- Closes the aft end of a flooded outer-rotor motor and joins its magnet ring, shaft and propeller. 300 a year.
- Datum: the aft face of the rear bearing, level with the fixed tube round it; sizes run aft.
- Bearing: inner ring 8.2 mm outside, outer ring from 8.6 mm. Only the inner ring may be touched.
- Magnet ring: 46.6 mm bore, 49 mm outside, ending at 5 mm.
- Shaft: 6.03 mm seat up to 8 mm, then a 9 mm head.
- Propeller: its hub slips over the magnet ring with a 49.4 mm bore. Three M3 screws on a 30 mm circle reach 5 mm into this part. Midway between them, on the same circle, the hub has three 5 mm holes for the cooling water.
- Torque 1.1 N·m, thrust about 80 N either way, 7,200 rpm.
- Cooling water must leave the motor through it.
- Fresh water.

At 7,200 rpm the magnets must run true to the shaft. I turn the cap from 6061 bar and cut the spigot and the reamed bore in one chucking, then anodise it.

The spigot is 46.55 mm across and 4 mm long, which leaves a thin glue line in the magnet ring. The ring stops against a 49 mm shoulder. Torque loads the glue with 1.1 / 0.0233 = 47 N, under 0.1 MPa.

A land 8 mm across and 1 mm high meets the bearing's inner ring. It carries forward thrust and holds the cap clear of the outer ring and the tube. In reverse the cap presses on the shaft's head.

The shaft is pressed into the 6 mm bore with 0.03 mm of interference.

The disc is 7 mm thick, enough for the screws' 5 mm. Each of the three takes 1.1 / 0.015 / 3 = 24 N of drive. Three 5 mm vents lie between them.

CAD program (CadQuery, mm):

```python
"""Rotor cap. z runs aft from the disc's front face, which lies 1 mm aft of the bearing's face, the brief's datum."""

import math
import cadquery as cq

YOKE_D = 49
YOKE_BORE = 46.6
LAND_D, LAND_H = 8, 1  # the land touches the bearing's inner ring only
CAP_SPIGOT, CAP_T, CAP_PCD, CAP_VENT = 4, 7, 30, 5
SHAFT_D = 6


def circle(diameter, count, start=0):
    return [(diameter / 2 * math.cos(a := math.radians(start + 360 * k / count)), diameter / 2 * math.sin(a)) for k in range(count)]


def turned(profile):
    """A round piece from the corners (radius, z) of its section."""
    return cq.Workplane("XZ").polyline(profile).close().revolve(360, (0, 0, 0), (0, 1, 0))


LEAD_IN = 0.3
CAP_SEAT_R = YOKE_BORE / 2 - 0.025  # a glue line in the magnet ring
CAP_FRONT = [(LAND_D / 2, -LAND_H), (LAND_D / 2, 0), (CAP_SEAT_R - 0.5, 0), (CAP_SEAT_R, 0.5), (CAP_SEAT_R, CAP_SPIGOT), (YOKE_D / 2, CAP_SPIGOT)]
CAP_BACK = [(YOKE_D / 2 - 0.5, CAP_T), (YOKE_D / 2, CAP_T - 0.5)]
CAP_SCREWS, CAP_VENTS = circle(CAP_PCD, 3), circle(CAP_PCD, 3, 60)  # cooling water leaves by the vents

bore = SHAFT_D / 2
cap = (
    turned([(bore, -LAND_H), *CAP_FRONT, *reversed(CAP_BACK), (bore + LEAD_IN, CAP_T), (bore, CAP_T - LEAD_IN)])
    .faces(">Z")
    .workplane(origin=(0, 0, 0))
    .pushPoints(CAP_SCREWS)
    .hole(3)
    .faces(">Z")
    .workplane(origin=(0, 0, 0))
    .pushPoints(CAP_VENTS)
    .hole(CAP_VENT)
)

result = cap
```
